When the owner carries a robot vacuum's dust box to the bin, dirt must not fall out of its inlet, yet in use the air has to pass freely. The inlet is 60 mm wide and 13 mm high with 4 mm corners, and its upper edge lies 13 mm below the box's open rim. The wall's inner face is flat and leans 0.6°, so that its foot stands further into the box. Air flows inward, drawn by a fan of up to 13 kPa, and carries grit and hair. 30,000 a year are needed.

A check valve with no hinge or spring is the cheapest answer: a strip of EPDM sheet, glued along its top edge inside the box and cut on a steel-rule die. EPDM stays supple and bears grit.

The strip is 66 × 20 mm. It laps the inlet by 3 mm at each side and 1.8 mm below, so dirt inside pushes it shut against the wall. The upper 4 mm are glued, and 1.2 mm stay free above the inlet to bend. Because the wall leans, the strip lies on it by its own weight.

At 0.5 mm thick it opens easily. Bending it by 60° over 4 mm takes about 0.9 N mm at a modulus of 5 MPa, or 0.15 kPa over the inlet, little against the fan's 13 kPa. The corners are rounded to 1 mm so they don't curl or catch hair.

The part in CadQuery (millimetres):

```python
"""Box flap. Glued above the mouth: the air lifts it, and it keeps the dust in when the box is carried.

Drawn flat about its own middle: its height in the box runs along x, and the face at z = 0 lies on the wall.
"""

import cadquery as cq

FLAP_SIZE = (20, 66, 0.5)

size = FLAP_SIZE
r = 1

result = (
    cq.Workplane("XY")
    .box(*size, centered=(True, True, False))
    .edges("|Z")
    .fillet(r)
)
```
